A rod-like link joins the jaw head of a laboratory clamp to the piece that grips the stand. Datum: the end face of the jaw head's collar.

- Behind the datum, the stem is set permanently in a cast zinc collar of 12 mm outside diameter, with 20 mm of depth before the jaws' pocket.
- At the other end it screws into an M6 socket tapped 17 mm deep, with at least 12 mm engaged.
- An M6 lock nut 7.9 mm long runs on the same thread, and must back off 8 mm from the socket and then stop.
- From the datum to the socket's face: at least 35 mm for reach, of which at least 20 mm is finger room behind the backed-off nut.
- Loads: 5 N of glass, up to 141 mm from the socket's face; 1,140 N of pull from the lock nut, tightened with 1.5 N m; 0.7 N m of twist.
- Damp, wiped with ethanol. Yearly need: 20,000.

Adding up the thread gives its length: 12.6 mm in the socket, 7.9 mm of nut and 8.5 mm of run-back make 29 mm. Behind it the stem steps up to 8 mm, where the thread runs out and the nut stops. A plain 27 mm follows, which gives finger room and reach.

The thread's core at the socket's face is the weakest section. Bending gives 5 × 141 / 10.6 = 67 MPa and the nut's pull 1,140 / 17.9 = 64 MPa, together about 131 MPa. The twist adds a shear of 700 / (2 × 10.6) = 33 MPa, which makes √(131² + 3 × 33²) = 143 MPa in all. That is low for cold-headed C10C steel.

A header reduces one end of the wire, so little metal is wasted, and the thread is rolled. Nickel plating keeps the steel from rusting in the damp. The last 17 mm is cast into the collar, leaving 3 mm of zinc before the pocket and 2 mm round the stem. There a groove 2 mm wide and 7.2 mm across locks it against pull, and a knurl rolled on the same length takes the twist.

The part in build123d (millimetres):

```python
"""Stem, from its shoulder at Z = 0, with the thread toward -Z. The collar's end face, the datum, lies at Z = 27.

The knurl, from 1 to 10 mm behind the datum, is not drawn.
"""

from build123d import *

THREAD = 6
STEM_D, STEM_FREE, STEM_CHAMFER = 8, 27, 0.6
STEM_THREAD, STEM_CAST_IN = 29, 17
STEM_GROOVE, STEM_GROOVE_D = (STEM_FREE + 11, STEM_FREE + 13), 7.2

r, core, end = STEM_D / 2, THREAD / 2, STEM_FREE + STEM_CAST_IN
with BuildPart() as stem:
    with BuildSketch(Plane.XZ):
        Polygon((0, -STEM_THREAD), (core - STEM_CHAMFER, -STEM_THREAD), (core, STEM_CHAMFER - STEM_THREAD), (core, 0),
                (r, r - core), (r, end - STEM_CHAMFER), (r - STEM_CHAMFER, end), (0, end), align=None)
        with Locations((STEM_GROOVE_D / 2, STEM_GROOVE[0])):
            Rectangle(r, STEM_GROOVE[1] - STEM_GROOVE[0], align=Align.MIN, mode=Mode.SUBTRACT)
    revolve(axis=Axis.Z)

result = stem.part
```
